Two of these anchor the ends of a bar that holds down a pressure cooker's lid. Heights are from the pot's rim, radii from its axis.

- Pot wall: outside radius 165, straight from 81 to 54 below the rim. Three 6 mm rivets, 62 below, 6° apart.
- Bar end: 43 wide, 17 deep, reaching radius 159. It bears upward at height 43 with 3.3 kN.
- To open, the bar drops 12 mm and swings out sideways. Closing, it swings in anticlockwise and must stop within 5° past centre. Tightened, it must not swing out.
- The lid, radius 139, lifts straight up between the ears.
- A handle is fixed by two M4 screws, 34 below the rim and 28 apart.
- Steam, splashes, washing.
- 60,000 a year.

The bar's end has to swing in freely, stop, and then stay put. So the hook is closed on one side, 34.5 mm from the centre line, where the bar's corner stops at 4.7°. On the other side it ends in a lip that falls 3.7 mm. The bar passes under it when lowered and sits behind it when tight.

The hook's edge is at radius 149: 10 mm over the bar and 10 mm clear of the lid. It falls inward by 5°. The load line then reaches radius 168 at the rivets, inside the upright. So the upright bends as hard as the hook at its top, with 28 N m, but with only about 3 N m at the rivets.

I use stainless 304, 4.76 mm thick. The hook bends at 3,300 × 8.4/(64 × 4.76²/6) = 115 MPa; 3 mm, with a lever of 7.5, would reach about 260, over the yield of 205. The open edge is more highly stressed and needs a test.

The ear is blanked, drawn outward and trimmed. The holes come after forming, and the M4 threads are tapped straight into the sheet.

The model, in CadQuery:

```python
"""Ear. A hook that is closed at one end, where it stops the bar, and has a lip at the other."""

from math import radians, tan
import cadquery as cq

POT_R = 165
RIM = 174  # height of the sealing rim
EAR_T, EAR_FILLET, EAR_CORNER = 4.76, 4.8, 6
EAR_Z, EAR_FOOT = RIM + 43, RIM - 75  # underside of the hook over the bar's tip, and lower end
HOOK_SLOPE = 5  # the hook falls inward, so that the line of its load runs through the rivets and the upright bends less and less towards them
LIP_Y, LIP_SLOPE = 22, 25  # the open end is turned down, and keeps the tightened bar in
EAR_HOOK_X, EAR_STOP_Y, EAR_OPEN_Y = 149, 34.5, 30  # the hook's edge, closed end and open end
EAR_WING_Y, EAR_STEM_Y = 40, 29  # the upright's edges
EAR_RUN_OUT = (EAR_Z - 14, EAR_Z - 40, EAR_FOOT + 25)  # the closed end tapers into the upright without a notch
RIVET_HOLE = 6.2
RIVET_Z, RIVET_ANGLES = RIM - 62, (-6, 0, 6)
HANDLE_Z = RIM - 20
HANDLE_T = 11
SCREW_Y = 14
SCREW_DROP = 14
BAR_X = 159


def outline(plane, rows):
    """A closed wire on a workplane through the corners (u, v) or (u, v, radius)."""
    corners = []
    for before, row, after in zip(rows[-1:] + rows[:-1], rows, rows[1:] + rows[:1]):
        point = cq.Vector(*row[:2])
        a = (cq.Vector(*before[:2]) - point).normalized()
        b = (cq.Vector(*after[:2]) - point).normalized()
        run = (*row, 0)[2] / tan(a.getAngle(b) / 2)
        corners.append((point + a * run, point + b * run, run > 0))
    start = corners[0][1]
    wire = plane.moveTo(start.x, start.y)
    for a, b, rounded in corners[1:] + corners[:1]:
        wire = wire.lineTo(a.x, a.y)
        if rounded:
            wire = wire.tangentArcPoint((b.x, b.y), relative=False)
    return wire.close()


HOOK = ((BAR_X, 0, EAR_Z), (BAR_X, 1, EAR_Z), -HOOK_SLOPE)  # axis and angle of the hook's tilt


def ear_form(by):
    """All that lies on the pot's side of the ear's inner skin, grown by a thickness."""
    low, far = EAR_FOOT - 20, EAR_WING_Y + 15
    stop, roof = EAR_STOP_Y + by, EAR_Z + by
    lip = LIP_Y + by * tan(radians(LIP_SLOPE / 2))
    hook = [(stop, low), (stop, roof, EAR_CORNER + by), (-lip, roof, EAR_CORNER + by),
            (-far, roof - (far - lip) * tan(radians(LIP_SLOPE))), (-far, low)]
    return (
        outline(cq.Workplane("YZ", origin=(EAR_HOOK_X - 30, 0, 0)), hook)
        .extrude(POT_R)
        .rotate(*HOOK)
        .intersect(cq.Workplane("XY").circle(POT_R + by).extrude(2 * EAR_Z))
        .faces(">X")
        .edges()
        .filter(lambda e: e.Center().z > EAR_FOOT and e.Center().y > 1 - far)
        .fillet(EAR_FILLET + by)
    )


top, wide, (full, half, gone) = EAR_Z + EAR_T + 1, EAR_WING_Y, EAR_RUN_OUT

upright = outline(
    cq.Workplane("YZ"),
    [(-EAR_STEM_Y, EAR_FOOT, 8), (EAR_STEM_Y, EAR_FOOT, 8), (EAR_STEM_Y, gone, 40), (wide, half), (wide, top), (-EAR_OPEN_Y, top),
     (-EAR_OPEN_Y, EAR_Z - 8, 8), (-wide, RIM + 12, 40), (-wide, HANDLE_Z - HANDLE_T, 40), (-EAR_STEM_Y, gone, 40)],
).extrude(2 * POT_R).rotate(*HOOK)

hook_edge = outline(
    cq.Workplane("XY", origin=(0, 0, full)),
    [(0, wide), (0, -EAR_OPEN_Y - 0.5), (EAR_HOOK_X + 4, -EAR_OPEN_Y - 0.5), (EAR_HOOK_X, 5 - EAR_OPEN_Y, 6), (EAR_HOOK_X, wide)],
).extrude(top - full).rotate(*HOOK)

run_out = outline(
    cq.Workplane("XZ"),
    [(EAR_HOOK_X, full), (0, full), (0, gone), (EAR_HOOK_X + 3, gone), (EAR_HOOK_X + 4.5, half, 60)],
).extrude(-wide).rotate(*HOOK)

ear = ear_form(EAR_T).cut(ear_form(0)).intersect(upright).cut(hook_edge).cut(run_out)

for angle in RIVET_ANGLES:
    rivet = cq.Workplane("YZ").center(0, RIVET_Z).circle(RIVET_HOLE / 2).extrude(2 * POT_R)
    ear = ear.cut(rivet.rotate((0, 0, 0), (0, 0, 1), angle))

screws = (
    cq.Workplane("YZ")
    .pushPoints([(y, HANDLE_Z - SCREW_DROP) for y in (-SCREW_Y, SCREW_Y)])
    .circle(4 / 2)  # M4
    .extrude(2 * POT_R)
)
ear = ear.cut(screws)

result = ear
```
